In a tracked carrier's hull, the power and control units need a carrier that keeps them off the belly, which can be dented and may hold water. Three ribs, 12 mm wide and 15 mm high, cross the belly. Take the centre of the middle rib's top as datum, x forward: the ribs lie at x = -78, 0 and 78, each with M4 threads at y = ±114. Six units have two M4 foot holes, spaced along x: fuses at (47, -86), 68 apart; converter fuse (27, -53), 50; contactor (45, -16), 64; distribution block (45, 48), 88; converter (-63, -82), 72; receiver (-63, -30), 52. A control board at (-61, 52) has M3 holes 86 x 100 apart. Together they weigh under 1 kg. At the height of the ribs' tops, free room runs from x = -160, where the belly slopes up to the tail, to 100 and y = ±150. We need 60 a year.

The ribs already give the height, so the part can be a flat sheet: 1.5 mm 5052, laser cut, with no bends. Between ribs it spans only 66 mm under less than 1 kg. It measures 212 x 240 mm, from x = -115 to 97. That leaves 11 mm outside the board's rear holes and 8 mm outside the distribution block's front one.

Four 4.5 mm holes over the outer ribs take M4 screws; the middle rib only supports. The units must go on from above with the tray in the hull or on the bench, so their twelve holes are 4 mm, for pressed-in M4 studs, and nobody has to hold a nut underneath. Four 4.2 mm holes take pressed-in M3 standoffs for the board. The corners are rounded to 6 mm.

CAD program (build123d, mm):

```python
"""Tray. Keeps the electrics clear of a dent in the belly, and of water on it. Here the middle of the three ribs under it lies at x = -117, and z = 0 is the ribs' top"""

from build123d import *

RIGHT, LEFT = -1, 1
SIDES = (RIGHT, LEFT)
CLEAR = {3: 3.4, 4: 4.5, 5: 5.5, 6: 6.6, 8: 9, 10: 11}  # ISO 273 clearance holes
FLOOR_RIB_XS = (-195, -117, -39, 39, 117, 195)
SHEET_T = 1.5
TRAY = (212, 240)
TRAY_X = -126
TRAY_SCREW_Y = 114
TRAY_SCREWS = [(x, s * TRAY_SCREW_Y) for x in FLOOR_RIB_XS[:3:2] for s in SIDES]
UNITS = {  # case, distance of the holes in its foot, studs for single cores, keyed sockets
    "Fuse": ((52, 40, 24), 68, {"right": (16, -10), "left": (16, 10), "common": (-16, -10), "charge": (-16, 10)}, {}),
    "Converter fuse": ((36, 16, 20), 50, {"in": (10, 0), "out": (-10, 0)}, {}),
    "Contactor": ((48, 44, 52), 64, {"in": (-13, -10), "out": (13, -10)}, {"control": (-13, 10)}),
    "Distribution block": ((72, 60, 28), 88, {"plus": (27, -20), "right minus": (27, 0), "left minus": (27, 20), "converter minus": (-27, -20), "charge minus": (-27, 0)},
                           {"right track": (-9, -20), "right flipper": (9, -20), "chopper": (9, 0), "left track": (-9, 20), "left flipper": (9, 20)}),
    "Converter": ((56, 50, 30), 72, {"plus": (18, -12), "minus": (18, 12)}, {"24 V": (-18, 0)}),
    "Receiver": ((36, 36, 14), 52, {}, {"data": (9, 0), "aerial": (-9, 0)}),
    "Brake chopper": ((110, 60, 30), 126, {}, {"bus": (40, 0)})}
ON_TRAY = {"Fuse": (-70, -86), "Converter fuse": (-90, -53), "Contactor": (-72, -16), "Distribution block": (-72, 48), "Converter": (-180, -82), "Receiver": (-180, -30)}
TRAY_STUDS = [(x + way * UNITS[name][1] / 2, y) for name, (x, y) in ON_TRAY.items() for way in (-1, 1)]
BOARD_AT = (-178, 52)
BOARD_HOLES = [(x, y) for x in (-43, 43) for y in (-50, 50)]
BOARD_SCREWS = [(BOARD_AT[0] + x, BOARD_AT[1] + y) for x, y in BOARD_HOLES]

with BuildPart() as tray:
    with BuildSketch():
        with Locations((TRAY_X, 0)):
            RectangleRounded(*TRAY, 6)
        for d, spots in ((CLEAR[4], TRAY_SCREWS), (4, TRAY_STUDS), (4.2, BOARD_SCREWS)):
            with Locations(*spots):
                Circle(d / 2, mode=Mode.SUBTRACT)
    extrude(amount=SHEET_T)

result = tray.part
```
